This plate closes one side of a walking toy's gear case and carries four legs. Coordinates: x outward from the toy's mid-plane, y along it, z from the floor.

- Case rim at x 17.5, y ±43, z 28.6 to 63.8; screws at (±39.3, 32.4) and (0, 60.2).
- Seven headed axles at z 34, every 9.5 mm from y -28.5 to 28.5. Their 2.4 mm tips, 6 long, are pressed in; shoulders stop at x 19.45.
- A 2.5 mm steel rod along y at x 42, z 43 carries four leg knuckles, each 14.4 long, at y ±9.5 and ±28.5.
- The knuckles' tails reach in to x 24 with tops at z 47, and rock 5°. A hard pull on a leg must not rest on the cranks alone.
- The opposite motor's end boss, 10 mm, at (-33.9, 47.9). Its can ends at x 17.3, with terminals 6.6 mm above and below the boss's centre.
- Belly floor at z 24, with ribs just outside the plate that keep its feet from spreading.
- The clutch shaft, 2.5 mm, runs through the plate at (0, 43.5).
- Two gear shafts, 2 mm, end at x 17, at (22.4, 47.9) and (10.4, 51.3). The plate keeps them from sliding out. Their gears' outer faces are at x 14.2 and 11.6.
- The case's peg holes, 2.2 mm, at (±24, 60.7).
- The circuit board's underside at z 66.8; its edge rests on the plate at y 0.

Walking puts up to 9 N upward on the rod at one support. We need 200,000 a year.

The rod hangs 23 mm outside the plate, and that sets the shape. Only 4.6 mm is free between knuckles, so two lugs, about 4 mm wide at the rod, reach out at y ±19. At the plate 9 N × 22.7 mm = 204 N mm acts on a root of about 4.5 by 5.3 mm. That is 10 MPa before counting the gusset above, low for acetal.

Windows under the lugs let blades of the core form their undersides, so only the rod's holes need slides.

The plate is 1.8 mm thick, too thin to hold the axles, so bosses give each a 2.36 mm hole nearly 6 mm long, ending at its shoulder. Two shelves at z 48.8 stop the knuckles' tails 0.3 mm past the top of their stroke. A level tail is 1.8 mm below its shelf, but its crank lets it rise only about 0.2 mm, so lower in the stroke a hard pull rests on the crank alone. That misses the need. Lower shelves would block the stroke, so the knuckles must change: the bar of each that passes under its crank must be sprung, stiff enough to lift the leg but giving 3 mm under a pull, so that the tail meets its shelf. Two feet stand on the belly floor.

Pegs locate the plate on the case before the screws go in. Crush ribs behind the motor reach to x 17.3, so they take up a can that is too long; a short one keeps a little end play.

The model, in build123d:

```python
"""Side plate."""

import math
from build123d import *

DRAFT = 0.6  # on ribs, bosses and bores
SHELL_DRAFT = 1.5
WALL = 2
PLAY = 0.2  # on the diameter of a running fit
CLOSE_PLAY = 0.1  # on the diameter of the steel pivots that carry the robot: the legs multiply their play by five
GRIP = 0.04  # on the diameter of a press fit
SCREW_HOLE = 2.9
BOSS_D = 5.5
SEAM_Z = 49
FLOOR_Z = 22
CASE_X = 17.5
CASE_Y = 43.1
CASE_Z = (28.6, 63.8)
CASE_R = 3.8
PLATE_T = 1.8
PLATE_X = CASE_X + PLATE_T
CASE_SCREWS = [(-39.3, 32.4), (39.3, 32.4), (0, 60.2)]
CASE_PEGS, PEG_D = [(-24, 60.7), (24, 60.7)], 2
PLATE_FOOT_W = 12
BOARD_Z = 66.8
MODULE = 0.5
PINION, FIRST, SECOND, CLUTCH, CRANK, IDLER = 10, 36, 40, 42, 22, 16
SHAFT_D = 2
PIN_D = 2.5
AXLE_TIP = (2.4, 6)
CRANK_Z = 34
HIP_PITCH = MODULE * (CRANK + IDLER)
CLUTCH_AT = Vector(0, CRANK_Z + HIP_PITCH / 2)  # y and z of each shaft
SECOND_AT = CLUTCH_AT + Vector(MODULE * (PINION + CLUTCH) / 2, 0).rotate(Axis.Z, 37)
FIRST_AT = SECOND_AT + Vector(MODULE * (PINION + SECOND) / 2, 0).rotate(Axis.Z, -16)
MOTOR_AT = FIRST_AT + Vector(MODULE * (PINION + FIRST) / 2, 0)
MOTOR_X = 7.7
MOTOR_L = 25
MOTOR_BELL = (10, 2)
MOTOR_TAB = 6.6
FIRST_X = (9.2, 12.2, 14.2)
SECOND_X = (5.4, 9.6, 11.6)
CRANK_X = (19.6, 22.4, 28.6, 33.4)
HUB_D = 4.6
END_PLAY = 0.15
DOWEL_L = 16
DOWEL_X = 1
LIFT_X = 42
LIFT_Z = 43
LUG_W = 4.2
LUG_D = 8.8
LIFT_STOP_X, LIFT_STOP_Z, LIFT_STOP_W = 27.5, 48.8, 17  # shelves that stop the knuckles' tails
SIDES = {-1: "right", 1: "left"}


def lean(length, draft=DRAFT):
    return abs(length) * math.tan(math.radians(draft))


def cone(start, end, d, draft=DRAFT):
    """A boss or hole of diameter d at start that narrows toward end; a negative draft widens it."""
    way = Vector(end) - Vector(start)
    at = Plane(start, z_dir=way)
    return Solid.make_cone(d / 2, d / 2 - lean(way.length, draft), way.length, at) if draft else Solid.make_cylinder(d / 2, way.length, at)


def pad(x, y, z, draft=DRAFT, at=Plane.XY):
    """A block over the ranges x and y at z[0] that narrows toward z[1]."""
    steps = [(z[0], 0), (z[1], lean(z[1] - z[0], draft))]
    return Solid.make_loft([at * Wire.make_polygon([(x[0] + s, y[0] + s, h), (x[1] - s, y[0] + s, h), (x[1] - s, y[1] - s, h), (x[0] + s, y[1] - s, h)]) for h, s in steps], True)


def span(middle, width):
    return middle - width / 2, middle + width / 2


def led_in(d, z0, z1, lead=0.3):
    """A bore along z with a lead-in at each end."""
    corners = [(0, z0), (d / 2 + lead, z0), (d / 2, z0 + lead), (d / 2, z1 - lead), (d / 2 + lead, z1), (0, z1)]
    return Solid.revolve(Face(Wire.make_polygon([(r, 0, z) for r, z in corners])), 360, Axis.Z)


def case_outline(inset=0.0):
    with BuildSketch(Plane.YZ) as outline, Locations((0, sum(CASE_Z) / 2)):
        RectangleRounded(2 * (CASE_Y - inset), CASE_Z[1] - CASE_Z[0] - 2 * inset, CASE_R - inset)
    return outline.sketch.face()


def across(s, place, x0, x1, d, draft=DRAFT):
    """A boss or hole along x on side s."""
    y, z = tuple(place)[:2]
    return cone((s * x0, s * y, z), (s * x1, s * y, z), d, draft)


CRANKS = [((k - 1.5) * HIP_PITCH, CRANK_Z) for k in range(4)]
IDLERS = [((k - 1) * HIP_PITCH, CRANK_Z) for k in range(3)]
AXLE_SEAT_X, AXLE_X = 13.5, CRANK_X[0] - END_PLAY
LUG_Z = (LIFT_Z - 0.2, SEAM_Z - 0.6)
GUSSET_X, GUSSET_T, PLATE_RIB_X, PLATE_RIB_Z = 33, 1.8, 14.7, (30.6, 57.5)


def on_side(s, place, x, turn=0.0):
    """On the shaft at place (y, z) of side s, at x from the middle, with z outward."""
    y, z = tuple(place)[:2]
    return Rot(0, 0, 90 - 90 * s) * Plane((x, y, z), (0, 1, 0), (1, 0, 0)).location * Rot(0, 0, turn)


can = (-MOTOR_AT.X, MOTOR_AT.Y)  # the other side's motor ends on this plate
with BuildPart() as plate:
    with BuildSketch(Plane.YZ.offset(CASE_X)):
        add(Plane.YZ.to_local_coords(case_outline()))
        with Locations(*((y, FLOOR_Z + WALL) for y in (-HIP_PITCH, HIP_PITCH))):
            Rectangle(PLATE_FOOT_W, 6, align=(Align.CENTER, Align.MIN))  # feet
        with Locations((0, BOARD_Z)):
            Rectangle(8, 4, align=(Align.CENTER, Align.MAX))  # under the board's edge
    extrude(amount=PLATE_T)
    for y in (-HIP_PITCH, HIP_PITCH):  # lugs of the lift rod; the core forms their undersides through a window
        blade = pad(span(y, LUG_W + 0.3), (LIFT_Z - 6, LUG_Z[1] + 1), (PLATE_X, LIFT_X + LUG_D), at=Plane.YZ)
        corners = [(PLATE_X, LUG_Z[0] + 0.3), (LIFT_X, LUG_Z[0]), (LIFT_X, LIFT_Z + LUG_D / 2 - 0.2), (GUSSET_X + 2, LUG_Z[1] - 0.2), (PLATE_X, LUG_Z[1])]
        arm = Solid.extrude(Face(Wire.make_polygon([(x, y - LUG_W, z) for x, z in corners])), (0, 2 * LUG_W, 0))
        add((arm + cone((LIFT_X, y - LUG_W, LIFT_Z), (LIFT_X, y + LUG_W, LIFT_Z), LUG_D, 0)) & blade)
        web = Face(Wire.make_polygon([(x, y - LUG_W, z) for x, z in ((PLATE_X, LIFT_Z + 1), (GUSSET_X, LIFT_Z + 1), (GUSSET_X, LUG_Z[1] - 0.6), (PLATE_X, CASE_Z[1]))]))
        add(Solid.extrude(web, (0, 2 * LUG_W, 0)) & pad(span(y, GUSSET_T), (LIFT_Z, CASE_Z[1] + 1), (PLATE_X, LIFT_X), at=Plane.YZ))  # gusset
        add(pad(span(y, LIFT_STOP_W), (LIFT_STOP_Z, LIFT_STOP_Z + PLATE_T), (PLATE_X, LIFT_STOP_X), at=Plane.YZ))  # stops the tails of two knuckles
        add(pad(span(y, LUG_W + 0.3), (LUG_Z[1] - 1, LIFT_STOP_Z + 1), (PLATE_X, LIFT_STOP_X), at=Plane.YZ))
        add([pad(span(y + s * (LUG_W / 2 + 1.1), 1.5), PLATE_RIB_Z, (CASE_X, PLATE_RIB_X), at=Plane.YZ) for s in SIDES])  # ribs beside the window
        add(pad(span(y, LUG_W + 0.3), (LIFT_Z - LUG_D / 2 - 0.3, LUG_Z[0] + 0.3), (CASE_X, PLATE_X), 0, Plane.YZ), mode=Mode.SUBTRACT)
        add(cone((LIFT_X, y - LUG_W, LIFT_Z), (LIFT_X, y + LUG_W, LIFT_Z), PIN_D + CLOSE_PLAY, 0), mode=Mode.SUBTRACT)
    for place in CRANKS + IDLERS:
        add([across(1, place, CASE_X, AXLE_SEAT_X, BOSS_D, SHELL_DRAFT), across(1, place, PLATE_X, AXLE_X, BOSS_D, 0)])
        add(on_side(1, place, 0) * led_in(AXLE_TIP[0] - GRIP, AXLE_SEAT_X, AXLE_X, 0.1), mode=Mode.SUBTRACT)
    for place, end in ((FIRST_AT, FIRST_X[-1]), (SECOND_AT, SECOND_X[-1])):
        add(across(1, place, CASE_X, end + END_PLAY, HUB_D))
        add(across(1, place, end, DOWEL_X + DOWEL_L + 0.4, SHAFT_D + 0.1, 0), mode=Mode.SUBTRACT)
    add([across(1, place, CASE_X, CASE_X - 2.5, PEG_D, 3) for place in CASE_PEGS])
    add([across(1, place, CASE_X, PLATE_X, SCREW_HOLE, 0) for place in CASE_SCREWS], mode=Mode.SUBTRACT)
    add(across(1, CLUTCH_AT, CASE_X, PLATE_X, PIN_D + PLAY, 0), mode=Mode.SUBTRACT)
    add([pad(span(can[0] + s * 6.3, 0.8), span(can[1], 5), (CASE_X, MOTOR_L - MOTOR_X), 45, Plane.YZ) for s in SIDES])  # crush ribs take up a can that is too long
    add(across(1, can, CASE_X, PLATE_X, MOTOR_BELL[0] + PLAY, 0), mode=Mode.SUBTRACT)
    add([across(1, (can[0], can[1] + up), CASE_X, PLATE_X, 3.4, 0) for up in (-MOTOR_TAB, MOTOR_TAB)], mode=Mode.SUBTRACT)

result = plate.part
```
